Design the upper of two plates that clamp half a razor blade, 0.10 mm thick. Coordinates in mm: pivot axis (0, 0), nose -x, spine +y.

1. It turns on a 3.0 post.
2. The blade's edge is at y = -12.7, from x = -97.1 to -60.1, and must stand out 0.5 to 1.2.
3. The lower plate has four conical pegs, 2.1 at the foot and 0.4 high, at (-91.3, -3.4), (-65.9, -3.4), (-98.5, -9.55) and (-58.7, -9.55). They key the plates together. To change blades, the plates are parted by a fingernail, fanned about the pivot, and slid back over blade and pegs.
4. A clip is pushed down over the spine at y = 5, as far as x = -58. It turns on a rivet with a 1.5 shank at (-54, 2.4), whose tail must stay below the inner face.
5. Fingers grip between x = -45 and -15. The tail steadies a 17 mm finger, within 45 of the pivot.
6. 10 N on the edge; wet use; 50,000 yearly.

This plate has to spring over 0.4 mm pegs at every blade change and still hold the blade firmly. Stainless 420, 1 mm thick and hardened, does both and resists water. It is pierced, countersunk and blanked, then ground.

The lip is at y = -11.9, so the edge stands out 0.8 mm. A 12 degree bevel, 3 mm wide, thins it outside. Inside, a 12 degree ramp 0.8 mm wide starts its climb over the blade and pegs. The four holes are 2.0 mm; the pegs measure 1.9 mm where they enter.

A nick 2.5 mm deep in the spine takes the nail. The spine's chamfer, 1.5 mm wide, leads the clip on and runs 1 mm past it. The rivet hole is countersunk inside to 2.6 mm, so the tail can sit below the face.

The shank is hollowed, with ten shallow scallops for grip. Alone it would see 10 x 71 / (7.7²/6) = 72 MPa at its weakest notch. The tail is a ring of 19 mm bore, reaching 41.6 mm from the pivot.

The part in CadQuery (millimetres):

```python
"""Front plate."""

import cadquery as cq
from math import cos, radians, sin, tan

BLADE_W = 11
EDGE_L = 37
CUTOUT_PITCH = 25.4
CUTOUT_D = 5.5
TAB_W = 6.5
BLADE_X, BLADE_Y = -78.6, -1.7  # middle of its back
EXPOSURE = 0.8
PLATE_T = 1
NOSE_X, SPINE_Y, LIP_Y = -102, 5, BLADE_Y - BLADE_W + EXPOSURE
CHIN_X, CHIN_Y, CHIN_R = -100.1, -6.5, 2  # the nose slopes back to the lip
GRIP_X, GRIP_Y, GRIP_R, GRIP_SPAN = -30.8, -3.4, 50, 34  # the hollow under the shank
NOTCHES, NOTCH_STEP, NOTCH_R, NOTCH_DEPTH, CREST_R = 10, 3.25, 2, 0.4, 0.6
PLATE_CORNERS = [  # x, y, radius: from the nose along the lip to the tang, and back along the spine
    (NOSE_X, SPINE_Y, 8), (NOSE_X, CHIN_Y, 15), (CHIN_X, LIP_Y, CHIN_R), (-57.5, LIP_Y, 2), (-50.3, -7, 15),
    (GRIP_X, GRIP_Y - GRIP_R + GRIP_R / cos(radians(GRIP_SPAN / 2)), GRIP_R),
    (-11, -7, 15), (20, -2, 0), (20, 3, 0), (0, 2, 0), (-31, SPINE_Y, 150)]
RING_AT, RING_D, RING_BORE, NECK_R = (29.4, 3), 24, 19, 3.5
EYE_D, PIVOT_HOLE = 8, 3.15  # eye round the pivot
BEVEL_W, BEVEL_ANGLE, HEEL_X = 3, 12, -52
RAMP_W, RAMP_ANGLE = 0.8, 12  # under the front lip, so that it rides over blade and pegs
NICK_X, NICK_R, NICK_DEPTH = -88, 4, 2.5  # in the spine, for a nail to push the lower plate off
LEAD_W, LEAD_ANGLE = 1.5, 20  # on the spine, for the clip's walls to climb
LEAD_END = -57  # past where the clip ends over the spine, so that its bends clear the spine's corner
PEG_D = 2.1
PEG_HOLE = 2
PEG_PLAY, PEG_END_PLAY = 0.3, 0.35  # the blade bears on the inner pegs; the outer ones leave room for other makes
PEGS = [(BLADE_X + side * x, BLADE_Y - y) for side in (-1, 1) for x, y in (
    (CUTOUT_PITCH / 2, (CUTOUT_D - PEG_D) / 2), ((EDGE_L + PEG_D) / 2 + PEG_END_PLAY, TAB_W + PEG_D / 2 + PEG_PLAY))]
LOCK_AT = (-54, 2.4)
LOCK_SHANK_D = 1.5
LOCK_SINK_D = 2.6


def rounded(corners):
    """A sketch from corners (x, y, radius)."""
    shape = cq.Sketch().polygon([c[:2] for c in corners + corners[:1]])
    for x, y, radius in corners:
        if radius:
            shape = shape.vertices(cq.selectors.NearestToPointSelector((x, y, 0))).fillet(radius).reset()
    return shape


def plate_outline():
    span = NOTCHES * NOTCH_STEP
    notch_angles = [radians(90 - (span - NOTCH_STEP) / 2 + i * NOTCH_STEP) for i in range(NOTCHES)]
    notch_at = GRIP_R + NOTCH_DEPTH - NOTCH_R
    notches = [(GRIP_X + notch_at * cos(a), GRIP_Y - GRIP_R + notch_at * sin(a)) for a in notch_angles]
    reach = GRIP_R * sin(radians(span / 2))

    # where eye and ring meet the shank
    necks = cq.selectors.BoxSelector((-EYE_D / 2, -EYE_D / 2, -1), (RING_AT[0], EYE_D / 2, 1))
    # the sharp edges of the notches and of the nick
    crests = cq.selectors.BoxSelector((GRIP_X - reach, GRIP_Y - 3, -1), (GRIP_X + reach, GRIP_Y + 1, 1))
    nick_ends = cq.selectors.BoxSelector((NICK_X - NICK_R, SPINE_Y - 1, -1), (NICK_X + NICK_R, SPINE_Y + 1, 1))

    return (
        rounded(PLATE_CORNERS)
        .circle(EYE_D / 2)
        .push([RING_AT]).circle(RING_D / 2).reset()
        .clean()
        .vertices(necks).fillet(NECK_R).reset()
        .push(notches).circle(NOTCH_R, mode="s").reset()
        .push([(NICK_X, SPINE_Y - NICK_DEPTH + NICK_R)]).circle(NICK_R, mode="s").reset()
        .vertices(crests + nick_ends).fillet(CREST_R).reset()
    )


def wedge(end_x, y, z, width, rise):
    """A cutter from the nose to end_x, which starts at (y, z) and is rise high at y + width."""
    return (
        cq.Workplane("YZ", origin=(end_x, 0, 0))
        .polyline([(y, z), (y + width, z), (y + width, z + rise)]).close()
        .extrude(NOSE_X - end_x)
    )


# inner face on z = 0, bevel and lead-in on top
bevel = wedge(HEEL_X, LIP_Y + BEVEL_W, PLATE_T, -2 * BEVEL_W, -2 * BEVEL_W * tan(radians(BEVEL_ANGLE)))
lead = wedge(LEAD_END, SPINE_Y - LEAD_W, PLATE_T, 2 * LEAD_W, -2 * LEAD_W * tan(radians(LEAD_ANGLE)))
ramp = wedge(HEEL_X, LIP_Y + RAMP_W, 0, -2 * RAMP_W, 2 * RAMP_W * tan(radians(RAMP_ANGLE)))

plate = (
    cq.Workplane("XY")
    .placeSketch(plate_outline())
    .extrude(PLATE_T)
    .faces(">Z").workplane(origin=(0, 0, 0)).hole(PIVOT_HOLE)
    .faces(">Z").workplane(origin=(*RING_AT, 0)).hole(RING_BORE)
    .cut(bevel)
    .cut(lead)
    .cut(ramp)
    .faces(">Z").workplane(origin=(0, 0, 0)).pushPoints(PEGS).hole(PEG_HOLE)
    .faces("<Z").workplane(origin=(*LOCK_AT, 0)).cskHole(LOCK_SHANK_D, LOCK_SINK_D, 90)
)

result = plate
```
